A low yellow grab rail stands on top of the dashboard in our 1:76 model bus, visible through the windscreen. Design it for 12,000 buses a year.

The dashboard is grey ABS with a flat top. It has two blind holes, 1.1 mm across and 0.9 mm deep, 7 mm apart across the bus. The windscreen begins 2 mm ahead of the line through the holes. The rail should rise no more than 3 mm, or it hides the cab. It is set in by hand with tweezers, carries nothing afterwards and must not need paint.

The rail is a single hoop of yellow ABS rod, cemented into the two holes. The rod is 1.0 mm across: finer would not fill, and much thicker would not enter the holes. This leaves 0.05 mm a side, which in holes only 0.9 mm deep lets the hoop lean by 6 to 7°, or about 0.2 mm at its top. It is therefore set upright by eye before the cement grabs.

Its feet are 0.9 mm long and reach the bottom of the holes, which sets the height without a gauge. The top is 1.9 mm above the dashboard. Bends of 1.2 mm radius, measured at the rod's middle, fit between the short legs and the bar.

The hoop is flat, so the tool parts through the middle of the rod with no slides. The gate sits on the end of one foot, where the hole hides it. It has to be pared flush, because any stub would lift that side.

The model, in FreeCAD:

```python
"""Dash rail."""

import math

import FreeCAD as App
import Part
from FreeCAD import Vector

PLAY = 0.1
SHEET = 1  # usual wall of the model's ABS mouldings; the dashboard's top is thicker, 1.6
FOOT = SHEET - PLAY  # how deep the feet stand in the dashboard
ROD = 1
BEND = 1.2
DASH_RAIL = (7, 1.4)


def hoop(width, height, foot):
    x = width / 2
    start = Vector(-x, 0, foot)
    left_low = Vector(-x, 0, height - BEND)
    left_top = Vector(-x + BEND, 0, height)
    right_top = Vector(x - BEND, 0, height)
    right_low = Vector(x, 0, height - BEND)
    end = Vector(x, 0, foot)
    d = BEND * (1 - math.sqrt(0.5))  # from the sharp corner to the middle of the bend, along x and z
    path = Part.Wire([
        Part.LineSegment(start, left_low).toShape(),
        Part.Arc(left_low, Vector(-x + d, 0, height - d), left_top).toShape(),
        Part.LineSegment(left_top, right_top).toShape(),
        Part.Arc(right_top, Vector(x - d, 0, height - d), right_low).toShape(),
        Part.LineSegment(right_low, end).toShape(),
    ])
    profile = Part.Wire([Part.makeCircle(ROD / 2, start)])
    return path.makePipeShell([profile], True, False)


result = hoop(*DASH_RAIL, -FOOT)
Part.show(result)
```
